An auger tube, 90 outside and 4 thick, is driven by a motor whose nose must reach inside the auger. Design the end that joins them. The datum is the tube's end face, with distances toward the motor.

The nose, 75 in diameter, starts at 37 and runs on to a wall at 95. On its shaft sits a dog: a collar 66 in diameter from 3 to 23, with a groove round its middle, 57 at the floor and 7.5 wide, then a 46 mm hexagon to 23 inside the tube. A washer 44 across and a screw reach 35 inside. The flight, 90 in the bore, runs on to 75.

The motor gives 290 N m, 400 at peak, either way. Tube and shaft may stray 1° from line. Thrust and pull both go into the dog. Grout must stay out. 150 a year.

I turn a cup from S355. A plug, 81.6 in diameter and 50 long, is welded into the tube. The cup keeps the tube's 90 outside, so the flight runs straight on over it. Its 79 bore clears the nose by 2 all round.

A broached hexagon, 22 deep, fits the dog with 0.4 play, which lets the cup lean by the 1°. The cup's floor bears on the collar for thrust. Two M10 holes, 13 from the tube's end, take dog-point screws that enter the groove and hold the auger in reverse.

Beyond the flight the mouth grows to 100, so that a 75 × 90 × 10 seal has a wall round it. It ends at 91, 4 short of the motor's wall. An M6 hole takes a grease nipple. Behind the hexagon a 60 bore clears the shaft's washer and screw, and takes a plug that closes it.

Seal and screws alone don't bear that 1°. Unshimmed, the lip, some 95 from the hexagon's middle, runs 1.7 off the nose's centre and can follow about 0.4, so grout gets in. The screws' 7 mm points swing 0.5 either way in the groove, have 0.25, and jam. So I ask the designer of the motor's mounting for taper shims under the motor's flange, up to 1.9 over the 106.4 between its bolts, that bring shaft and tube within 0.1° of line. With the hexagon's play that leaves 0.4 at the lip, and 0.1 at the points. The fitter reads their taper with feelers between the cup's end and the wall, before the dog-point screws go in: 1° shows as 1.7 across the 100 mouth. The shims draw the cup some 1.5 toward the wall, and the wall's slant takes 0.9 more at the rim, so over 1 of the 4 stays.

CAD program (CadQuery, mm):

```python
"""Drive stub. A cup that carries the flight on over the motor's nose, and seals on it. It is kept full of grease, which leaves under the seal's lip.
Its short hexagon sits on the coupling with play, and two dog-point screws hold it there when the auger is reversed. The flight passes over the cup on its -y side, clear of the screws and the grease nipple."""

import math

import cadquery as cq

AUGER_TUBE = 90
AUGER_WALL = 4
AUGER_LEFT, AUGER_L = -1235, 2445
AUGER_RIGHT = AUGER_LEFT + AUGER_L
CUP_PLUG = 50
WALL_T, MOTOR_WALL_X = 12, 1305
ORBITAL_SHOULDER = 84
DOG_FLATS = 46
DOG_PLAY = 0.4
DOG_COLLAR = (66, 20)
DOG_SOCKET_L = 22
DOG_SCREWS = (-30, 30)
DOG_X = MOTOR_WALL_X + WALL_T - ORBITAL_SHOULDER
CUP_BORE, CUP_RELIEF, CUP_FLOOR, CUP_L = 79, 60, DOG_X - DOG_COLLAR[1] - AUGER_RIGHT, MOTOR_WALL_X - 4 - AUGER_RIGHT
CUP_MOUTH = (100, 13)
CUP_SEAL = (90, 10)
CUP_STEP = 30
CUP_NIPPLE = 52


def side_hole(z, d, angle=0):
    """A cutter from the axis out through the +y wall, turned about z by angle."""
    return (
        cq.Workplane("XZ")
        .center(0, z)
        .circle(d / 2)
        .extrude(-AUGER_TUBE)
        .rotate((0, 0, 0), (0, 0, 1), angle)
    )


r, (mouth_d, mouth_l), (seal_d, seal_w), collar = AUGER_TUBE / 2, CUP_MOUTH, CUP_SEAL, DOG_COLLAR[0] / 2 + 1
plug = AUGER_TUBE / 2 - AUGER_WALL - 0.2

# z = 0 is the tube's end face, and z runs toward the motor.
cup = (
    cq.Workplane("XZ")
    .polyline([
        (0, -CUP_PLUG),
        (plug - 1, -CUP_PLUG), (plug, -CUP_PLUG + 1),
        (plug, 0),
        (r, 0),
        (r, CUP_L - mouth_l),
        (mouth_d / 2, CUP_L - mouth_l),
        (mouth_d / 2, CUP_L - 1), (mouth_d / 2 - 1, CUP_L),
        (seal_d / 2 + 0.8, CUP_L), (seal_d / 2, CUP_L - 0.8),
        (seal_d / 2, CUP_L - seal_w),
        (CUP_BORE / 2, CUP_L - seal_w),
        (CUP_BORE / 2, CUP_STEP),
        (collar + 1, CUP_STEP), (collar, CUP_STEP - 1),
        (collar, CUP_FLOOR),
        (0, CUP_FLOOR),
    ])
    .close()
    .revolve(360, (0, 0, 0), (0, 1, 0))
)

relief = cq.Workplane("XY", origin=(0, 0, CUP_FLOOR - DOG_SOCKET_L)).circle(CUP_RELIEF / 2).extrude(-CUP_PLUG)
socket = (
    cq.Workplane("XY", origin=(0, 0, CUP_FLOOR - DOG_SOCKET_L))
    .polygon(6, (DOG_FLATS + DOG_PLAY) / math.cos(math.pi / 6))
    .extrude(DOG_SOCKET_L)
)
cup = cup.cut(relief).cut(socket)

for angle in DOG_SCREWS:
    cup = cup.cut(side_hole(CUP_FLOOR + DOG_COLLAR[1] / 2, 10, angle))
cup = cup.cut(side_hole(CUP_NIPPLE, 6))

result = cup
```
